- Holds the outer ring of a motor's front bearing in its seat, so that the shaft can't move rearward.
- Datum: the bearing's rear face. The outer ring spans 26.6 to 32 mm diameter; the seals and inner ring inside it must stay free.
- A shaft collar of 19.5 mm turns in the middle at up to 5000 rpm.
- The casting round the bearing lies 0.2 mm below the datum and has three M2.5 threads at radius 19, evenly spaced, the first 15° from the x axis; each faces the gap between two coils.
- Live coil ends begin about 4 mm behind the datum; the housing that it enters is bored to 54 mm.
- Push from the bearing: up to 90 N. Temperature up to 100 °C.
- 30,000 a year.

A flat part with four holes, 30,000 times a year, is a stamping. I use DC01 steel, 1.5 mm thick and zinc-plated; it leaves room for low screw heads before the coils.

The 28.5 mm bore clears the seals and laps the outer ring by 1.75 mm all round. A full disc would put metal near the coils where no screw needs it. The outline is therefore a triangle with rounded tips: its sides pass 17.5 mm from the axis, still 1.5 mm outside the bearing, and the tips reach 22.2 mm.

The three 2.9 mm holes keep 1.75 mm of metal to the tips. Since the casting lies 0.2 mm low, tightening the screws presses the plate on the ring first. Each screw answers for about 30 N of the push.

The model, in FreeCAD:

```python
"""Bearing plate. Clamps the front bearing's outer ring against its shoulder, hot or cold"""

import math
import FreeCAD as App
import Part
from FreeCAD import Vector

PLATE_T, PLATE_BORE, PLATE_SIDE, PLATE_TIP, PLATE_HOLE = 1.5, 28.5, 17.5, 22.2, 2.9  # side and tip: from the axis
PLATE_SCREW_R = 19
PLATE_ANGLE = 15


def turned(point, degrees):
    c, s = math.cos(math.radians(degrees)), math.sin(math.radians(degrees))
    return Vector(point[0] * c - point[1] * s, point[0] * s + point[1] * c, 0)


def ring_of(point, count, first=0):
    return [turned(point, first + 360 * k / count) for k in range(count)]


PLATE_HOLES = ring_of((PLATE_SCREW_R, 0), 3, PLATE_ANGLE)


def plate_corners():
    return ring_of((2 * PLATE_SIDE, 0), 3, PLATE_ANGLE)


corners = plate_corners()
plate = Part.Face(Part.makePolygon(corners + corners[:1])).extrude(Vector(0, 0, PLATE_T))
upright = [e for e in plate.Edges if e.BoundBox.ZLength > PLATE_T / 2]
plate = plate.makeFillet(2 * PLATE_SIDE - PLATE_TIP, upright)

holes = [Part.makeCylinder(PLATE_BORE / 2, PLATE_T)]
holes += [Part.makeCylinder(PLATE_HOLE / 2, PLATE_T, p) for p in PLATE_HOLES]
plate = plate.cut(holes)

result = plate
Part.show(result)
```
